Two live motor tags at 7.4 V hang 0.9 mm above the anodised aluminium floor of a servo's case, and this part keeps them, and any stray wire strand, from touching it. The floor is a flat pocket 17.2 mm wide: with x 0 at the case's middle, one end is a half circle of 8.6 mm radius about x 9.85 and the other is straight at x −18.6, with both corners cut off at 45° by 4.7 mm and rounded to 2.2 mm. The tags stand at x 9.85, 6 mm either side of the centre line; a rubber flange at the straight end comes down to 0.3 mm above the floor, the case can reach 70 °C, nothing may come loose under vibration, and 4,000 are fitted a year.

Only 0.3 mm is free under the rubber flange, so this has to be a film. Polyester 0.2 mm thick fits under it with 0.1 mm to spare, insulates far more than 7.4 V and stands 70 °C. The tags keep 0.7 mm of air above it.

I buy the film with adhesive on one side, which holds it flat under vibration without fixings; the 0.2 mm includes the adhesive. A steel-rule die cuts it in one stroke and costs little enough for this quantity.

The outline follows the whole floor rather than two patches under the tags, because a loose strand can land anywhere. It is drawn in by 0.4 mm all round. That lets it drop in by hand without riding up the pocket's corners, and the strip left at the edge is about 2 mm to the side of the tags. A longer loose strand could still touch that strip, where only the thin anodising guards the metal, so the soldered ends are trimmed and looked over before the case is closed. The cut corners also show which way round it goes.

CAD program (CadQuery, mm):

```python
"""Insulator."""

import math
import cadquery as cq

BAY_HALF_W, BAY_END, BAY_CORNER, BAY_R = 8.6, -18.6, 4.7, 2.2  # room for motor and board
OUTPUT_X = -10
CENTRE_X = OUTPUT_X + 11
MOTOR_X = CENTRE_X + 8.85
INSULATOR_T, INSULATOR_GAP = 0.2, 0.4


def bay(height, z=0, inset=0, r=BAY_R):
    """The inside of the case: round about the motor, with cut corners past the screws at the lead's end."""
    half, end = BAY_HALF_W - inset, BAY_END + inset
    corner = BAY_CORNER - inset * (2 - math.sqrt(2))
    return (
        cq.Workplane("XY", origin=(0, 0, z))
        .moveTo(MOTOR_X, half)
        .lineTo(end + corner, half)
        .lineTo(end, half - corner)
        .lineTo(end, corner - half)
        .lineTo(end + corner, -half)
        .lineTo(MOTOR_X, -half)
        .threePointArc((MOTOR_X + half, 0), (MOTOR_X, half))
        .close()
        .extrude(height)
        .edges("|Z")
        .filter(lambda e: e.Center().x < CENTRE_X)
        .fillet(r - inset)
    )


sheet = bay(INSULATOR_T, 0, INSULATOR_GAP)

result = sheet
```
